A small welded stand carries the sideways drive of a frame lift inside a clean-room machine, and this is its corner leg. The stand is 588 mm long and 300 mm wide outside. Its top plates lie 470 mm above the machine's floor plate. Rails of 50 x 5 mm angle meet the leg from two sides, flush with the stand's outer faces, over the lowest and the highest 50 mm. The four legs share 45 kg of weight and up to 720 N lengthways when the drive starts. Cables must be able to pass through the stand. Eighty legs are needed a year.

The leg must join rails on two faces at right angles, so I take steel S235 angle, 50 x 50 x 5, with its heel outward. Each rail then butts against an edge as thick as itself, and the stand's middle stays open for cables. A hollow section would offer the same outer faces but fill the corner.

The length is 470 mm, sawn square at both ends. Between the rails 370 mm stand free. A quarter of the 720 N gives 180 x 370 / 2 = 33,300 N mm, and over the angle's 3,050 mm³ that is 11 MPa, so a heavier section gains nothing. There are no holes: everything is welded to it, and paint follows welding.

The model, in build123d:

```python
"""Stand leg, upright: its heel runs along the z axis, and its foot is at z = 120, the top of the machine's floor plate."""

from functools import cache
from typing import NamedTuple
from build123d import *

HERE = Location()


class Span(NamedTuple):
    """The room that a piece takes in its section."""

    x0: float
    x1: float
    y0: float
    y1: float
    z0: float
    z1: float
    x = property(lambda s: (s.x0 + s.x1) / 2)
    y = property(lambda s: (s.y0 + s.y1) / 2)
    z = property(lambda s: (s.z0 + s.z1) / 2)
    low = property(lambda s: Vector(s.x0, s.y0, s.z0))
    size = property(lambda s: (s.x1 - s.x0, s.y1 - s.y0, s.z1 - s.z0))

    def xs(self, inset=0):
        return self.x0 + inset, self.x1 - inset

    def ys(self, inset=0):
        return self.y0 + inset, self.y1 - inset

    def zs(self, inset=0):
        return self.z0 + inset, self.z1 - inset

    def but(self, **faces):
        return self._replace(**faces)

    def inset(self, x=0, y=0, z=0):
        return Span(*self.xs(x), *self.ys(y), *self.zs(z))


def skin(span, face, t):
    """The layer of a span that lies at one face, such as "z1"."""
    other = face[0] + ("1" if face[1] == "0" else "0")
    return span.but(**{other: getattr(span, face) + (t if face[1] == "0" else -t)})


def corner(span):
    """The place of a span's low corner."""
    return Pos(span.low)


FLOOR_Z = 120
CAGE_Z = 1750
ANGLE, ANGLE_T = 50, 5
POST = Span(0, ANGLE, 0, ANGLE, FLOOR_Z, CAGE_Z)
STAND = Span(152, 740, 222, 522, FLOOR_Z, 590)
STAND_LEG = POST.but(z1=STAND.z1)


def block(span, each=(HERE,), mode=Mode.ADD):
    with Locations(*[place * corner(span) for place in each]):
        Box(*span.size, align=Align.MIN, mode=mode)


def angle_bar(span, legs, t=ANGLE_T):
    """Stock angle whose legs lie at two faces of the span."""
    for face in legs.split():
        block(skin(span, face, t))


@cache
def make_stand_leg():
    with BuildPart() as part:
        angle_bar(STAND_LEG, "x0 y0")
    return part.part


result = make_stand_leg()
```
